- Closes the rear of a servo motor, and holds the rear bearing and the resolver. Datum: the housing's rear face; "in" is toward the motor, "out" away from it.
- Housing: register bore 106 H7, 2 mm O-ring.
- Bearing 47 × 14 mm, from 15 to 29 mm in, free to slide; 380 N radial. A wave spring, 46 × 38 mm, fills the 3 mm behind it and pushes with 150 N.
- Resolver stator: 52.4 mm across, from 9 mm in to 13 mm out. It is turned for setting, then clamped by a ring with three M3 screws on a 61 mm circle.
- Four M6 tie bolts at radius 62.5, with 11 mm sealing washers seated 9 mm out.
- Circuit board 20 × 38 mm, two M3 screws 12 mm apart at radius 46.5.
- Two leads whose plugs need 14 × 5.5 mm.
- Gasket and flat cover from 21 mm out, four M4 screws on a 132 mm circle.
- Splashes; 3,000 yearly.

One casting takes bearing and resolver, so their seats stay in line, the resolver's within 0.05 mm of the register. I choose A356 in a metal mould: the walls, bosses and posts come out as cast, with 1.5° of draft, and the seats are turned.

The bearing goes in from the front, into a 60 mm hub with 6.5 mm of wall. A lip with a 37 mm bore parts it from the resolver and backs the spring. The resolver's seat is open to the rear and 21.5 mm deep, so the 22 mm stator stands 0.5 mm proud and the clamp ring presses on it first.

The outside is an octagon. Its slanted sides carry bosses for the cover screws on the inside, clear of the room for leads. The tie bolts land on 17 mm pads, spot-faced to 12 mm for their washers. Two slots of 16 × 7.5 mm through the 5 mm floor take grommets that let the plugs pass.

CAD program (FreeCAD, mm):

```python
"""Rear shield."""

import math
import FreeCAD as App
import Part
from FreeCAD import Vector

FRAME = 130
DRAFT = 1.5
SLOPE = math.tan(math.radians(DRAFT))
LEAD_IN = 0.5
SLIP = 0.04                      # play of a register or sliding seat, taken off the shaft
CLEARANCE = {2.5: 2.7, 3: 3.4, 4: 4.5, 6: 6.6}
TIE_RADIUS, TIE_ANGLE, TIE_THREAD = 62.5, 56, 6
REGISTER_D, REGISTER_LENGTH, REGISTER_BORE = 106, 8, 96
RING_GROOVE_D, RING_GROOVE_WIDTH, RING_GROOVE_AT = 102.9, 2.8, 2.2
CAST_R = 2
SHIELD_LENGTH, SHIELD_FLAT, SHIELD_CORNER_R = 21, 42, 5
SHIELD_WALL, SHIELD_FLOOR = 7, -5
REAR_HUB_D, REAR_HUB_END = 60, 30
REAR_BEARING, REAR_BEARING_AT = (20, 47, 14), 15      # 6204
SPRING_FITTED = 3
SHIELD_LIP_D = 37
RESOLVER_D = 52.4
RESOLVER_LENGTH = 22
RESOLVER_AT = 9
RESOLVER_HUB_D, RESOLVER_PROUD = 70, 0.5      # the clamp ring springs over this gap, its screws set to 0.3 N m
RESOLVER_END = RESOLVER_AT - RESOLVER_LENGTH
RESOLVER_HUB_END = RESOLVER_END + RESOLVER_PROUD
CLAMP_CIRCLE = 61
CLAMP_ANGLE = 60
SMALL_SCREW = 3
SMALL_DEPTH = 7.5
TIE_PAD_D, TIE_PAD_TOP, TIE_SPOT_D, TIE_SEAT = 17, -10, 12, -9
WAY_RADIUS = 41
WAY_LENGTH = 16
WAY_WIDTH = 7.5
COVER_CIRCLE = 132
COVER_BOSS_D = 12
COVER_SCREW = 4
COVER_DEPTH = 10
BOARD_RADIUS = 46.5
POST_D = 7
POST_TOP = -11
POST_PITCH = 12


def polar(radius, angle):
    return radius * math.cos(math.radians(angle)), radius * math.sin(math.radians(angle))


def ring_of(radius, count, first):
    return [polar(radius, first + 360 * k / count) for k in range(count)]


TIES = ring_of(TIE_RADIUS, 4, TIE_ANGLE)
COVER_HOLES = ring_of(COVER_CIRCLE / 2, 4, 45)
CLAMP_HOLES = ring_of(CLAMP_CIRCLE / 2, 3, CLAMP_ANGLE)
WAYS = ring_of(WAY_RADIUS, 2, 90)
POSTS = [(BOARD_RADIUS, side * POST_PITCH / 2) for side in (1, -1)]


def outline(corners, z=0):
    """A closed wire at the level z through (x, y) or (x, y, corner radius)."""
    points = [Vector(corner[0], corner[1], z) for corner in corners]
    count = len(points)
    bends = []
    for k, corner in enumerate(corners):
        here = points[k]
        radius = corner[2] if corner[2:] else 0
        if not radius:
            bends.append((here, None, here))
            continue
        back = (points[k - 1] - here).normalize()
        ahead = (points[(k + 1) % count] - here).normalize()
        angle = back.getAngle(ahead) / 2
        setback = radius / math.tan(angle)
        middle = here + (back + ahead).normalize() * (radius / math.sin(angle) - radius)
        bends.append((here + back * setback, middle, here + ahead * setback))
    edges = []
    for k, (start, middle, end) in enumerate(bends):
        if middle is not None:
            edges.append(Part.Arc(start, middle, end).toShape())
        edges.append(Part.LineSegment(end, bends[(k + 1) % count][0]).toShape())
    return Part.Wire(edges)


def half_section(corners):
    """The (radius, z) section of a round piece."""
    return Part.Face(outline(corners)).rotated(Vector(0, 0, 0), Vector(1, 0, 0), 90)


def turned(corners):
    """The round piece with this (radius, z) section."""
    return half_section(corners).revolve(Vector(0, 0, 0), Vector(0, 0, 1), 360)


def all_round(quarter):
    """The whole of an outline that is symmetric about both axes."""
    half = quarter + [(-x, y, *r) for x, y, *r in reversed(quarter)]
    return half + [(-x, -y, *r) for x, y, *r in half]


def lean(depth):
    return abs(depth) * SLOPE


def register(face, way):
    """The outside of a register with its O-ring groove, from the face that it stands on to its tip."""
    outer, root = (REGISTER_D - SLIP) / 2, RING_GROOVE_D / 2
    steps = [(outer, 0), (outer, RING_GROOVE_AT), (root, RING_GROOVE_AT), (root, RING_GROOVE_AT + RING_GROOVE_WIDTH),
             (outer, RING_GROOVE_AT + RING_GROOVE_WIDTH), (outer, REGISTER_LENGTH - LEAD_IN), (outer - LEAD_IN, REGISTER_LENGTH)]
    return [(r, face + way * z) for r, z in steps]


def octagon(inset=0, corner_r=SHIELD_CORNER_R):
    """The rear shield's outline, drawn in by inset."""
    half, flat = FRAME / 2 - inset, SHIELD_FLAT - inset * math.tan(math.pi / 8)
    return all_round([(half, flat, corner_r), (flat, half, corner_r)])


def shield_opening(z=-SHIELD_LENGTH):
    """The room in the shield at the level z: its walls, and a boss for a cover screw on each slanted one, lean in toward the floor."""
    thicker = (z + SHIELD_LENGTH) * SLOPE
    first, second = octagon(SHIELD_WALL - lean(SHIELD_LENGTH) + thicker)[:2]
    wall, half = (first[0] + first[1]) / math.sqrt(2), COVER_BOSS_D / 2 + thicker
    nose = COVER_CIRCLE / 2 - half
    slanted = [(wall, -half, CAST_R), (nose, -half, half - 1), (nose, half, half - 1), (wall, half, CAST_R)]
    return outline(all_round([first, *[((u - v) / math.sqrt(2), (u + v) / math.sqrt(2), r) for u, v, r in slanted], second]), z)


def boss(diameter, top):
    """A cast boss on the shield's floor, with draft and a round foot."""
    foot = diameter / 2 + lean(top - SHIELD_FLOOR)
    return turned([(0, top), (diameter / 2, top), (foot, SHIELD_FLOOR, CAST_R), (foot + CAST_R + 0.1, SHIELD_FLOOR), (foot + CAST_R + 0.1, 0), (0, 0)])


def shield_room():
    """The cored room behind the shield's wall, less the resolver's hub, the pads of the tie screws and the board's posts."""
    room = Part.makeLoft([shield_opening(z) for z in (-SHIELD_LENGTH, SHIELD_FLOOR)], True, True)
    room = room.makeFillet(CAST_R - 0.5, [e for e in room.Edges if e.CenterOfMass.z > SHIELD_FLOOR - 0.01])
    for spots, diameter, top in (([(0, 0)], RESOLVER_HUB_D, RESOLVER_HUB_END), (TIES, TIE_PAD_D, TIE_PAD_TOP), (POSTS, POST_D, POST_TOP)):
        piece = boss(diameter, top)
        room = room.cut([piece.translated(Vector(x, y, 0)) for x, y in spots])
    return room.removeSplitter()


def shield_front_room():
    """The cored ring between the bearing's hub and the register."""
    inner, outer, mouth = REAR_HUB_D / 2, REGISTER_BORE / 2, REAR_HUB_END + 3
    return turned([(inner, mouth), (inner + lean(mouth), 0, CAST_R), (outer - lean(mouth), 0, CAST_R), (outer, mouth)])


def slot(length, width, height):
    """A slot along x, centred on the origin, standing on z = 0."""
    r = width / 2
    x = length / 2 - r
    wire = Part.Wire([
        Part.LineSegment(Vector(-x, -r, 0), Vector(x, -r, 0)).toShape(),
        Part.Arc(Vector(x, -r, 0), Vector(x + r, 0, 0), Vector(x, r, 0)).toShape(),
        Part.LineSegment(Vector(x, r, 0), Vector(-x, r, 0)).toShape(),
        Part.Arc(Vector(-x, r, 0), Vector(-x - r, 0, 0), Vector(-x, -r, 0)).toShape(),
    ])
    return Part.Face(wire).extrude(Vector(0, 0, height))


SPRING_SEAT = REAR_BEARING_AT - SPRING_FITTED
SHIELD_BORE = [(REAR_BEARING[1] / 2 + LEAD_IN, REAR_HUB_END), (REAR_BEARING[1] / 2, REAR_HUB_END - LEAD_IN), (REAR_BEARING[1] / 2, SPRING_SEAT),
               (SHIELD_LIP_D / 2, SPRING_SEAT), (SHIELD_LIP_D / 2, RESOLVER_AT)]
RESOLVER_SEAT = [(RESOLVER_D / 2 + LEAD_IN, RESOLVER_HUB_END), (RESOLVER_D / 2, RESOLVER_HUB_END + LEAD_IN), (RESOLVER_D / 2, RESOLVER_AT)]

hub = REAR_HUB_D / 2 + 2
draw_in = lean(SHIELD_LENGTH)
shield = Part.makeLoft([outline(octagon()), outline(octagon(draw_in, SHIELD_CORNER_R - draw_in), -SHIELD_LENGTH)], True, True)
shield = shield.fuse(turned([(0, 0), *register(0, 1), (hub, REGISTER_LENGTH), (hub, REAR_HUB_END), (0, REAR_HUB_END)])).removeSplitter()
shield = shield.cut(shield_front_room())
shield = shield.cut(shield_room())
shield = shield.cut(turned([(0, REAR_HUB_END), *SHIELD_BORE, *reversed(RESOLVER_SEAT), (0, RESOLVER_HUB_END)]))
for spots, diameter, start, depth in ((TIES, TIE_SPOT_D, TIE_PAD_TOP, TIE_SEAT - TIE_PAD_TOP), (TIES, CLEARANCE[TIE_THREAD], TIE_SEAT, -TIE_SEAT),
                                      (COVER_HOLES, COVER_SCREW, -SHIELD_LENGTH, COVER_DEPTH),
                                      (CLAMP_HOLES, SMALL_SCREW, RESOLVER_HUB_END, SMALL_DEPTH), (POSTS, SMALL_SCREW, POST_TOP, SMALL_DEPTH)):
    shield = shield.cut([Part.makeCylinder(diameter / 2, depth, Vector(x, y, start)) for x, y in spots])
way = slot(WAY_LENGTH, WAY_WIDTH, 2 * CAST_R - SHIELD_FLOOR)
shield = shield.cut([way.translated(Vector(x, y, SHIELD_FLOOR - CAST_R)) for x, y in WAYS])

result = shield
Part.show(result)
```
